A picking robot over a food line has motor covers that are hosed down daily, and this piece keeps water out between a cover and the cast base. The cover's flange is 248 × 178 mm with 43 mm corners; the base has an opening of 196 × 156 mm with 58 mm corners on the same centre. M6 bolts stand at ±106 and ±67 mm from that centre, each in a ring spacer 10 mm across and 2 mm high, which sets the gap. The cast faces are milled, and the covers come off for service. We need 600 a year.

The spacers fix the gap at 2 mm, so I only choose what fills it. Closed-cell silicone sponge 3 mm thick is squeezed by a third, which takes up small errors in the faces and springs back when a cover comes off. Solid rubber would need far more force than four bolts spread this wide can share out.

The outline follows the flange. The window is 204 × 156 mm, which leaves 22 mm of sponge at the ends and 11 mm along the long sides. The four holes are 10 mm, so the sponge closes on the spacers, and at least 5 mm remains outside each. A laser cuts the shape from sheet, so no cutting die has to be paid for.

The part in CadQuery (millimetres):

```python
"""Cover gasket."""

import cadquery as cq

RIM_W = 252
RIM_H = 182
RIM_R = 45
MOUTH_W, MOUTH_H, MOUTH_R = 196, 156, 58
GASKET_T = 3
LIMITER = {4: (7, 4.3), 5: (8, 5.3), 6: (10, 6.4)}  # spacer in each screw hole of a gasket: outside, bore
COVER_SCREWS = [(x, y) for x in (-106, 106) for y in (-67, 67)]

mouth = (
    cq.Workplane("XY")
    .rect(MOUTH_W + 8, MOUTH_H)
    .extrude(GASKET_T)
    .edges("|Z")
    .fillet(MOUTH_R)
)

gasket = (
    cq.Workplane("XY")
    .rect(RIM_W - 4, RIM_H - 4)
    .extrude(GASKET_T)
    .edges("|Z")
    .fillet(RIM_R - 2)
    .cut(mouth)
    .faces(">Z")
    .workplane(origin=(0, 0, GASKET_T))
    .pushPoints(COVER_SCREWS)
    .hole(LIMITER[6][0])
)

result = gasket
```
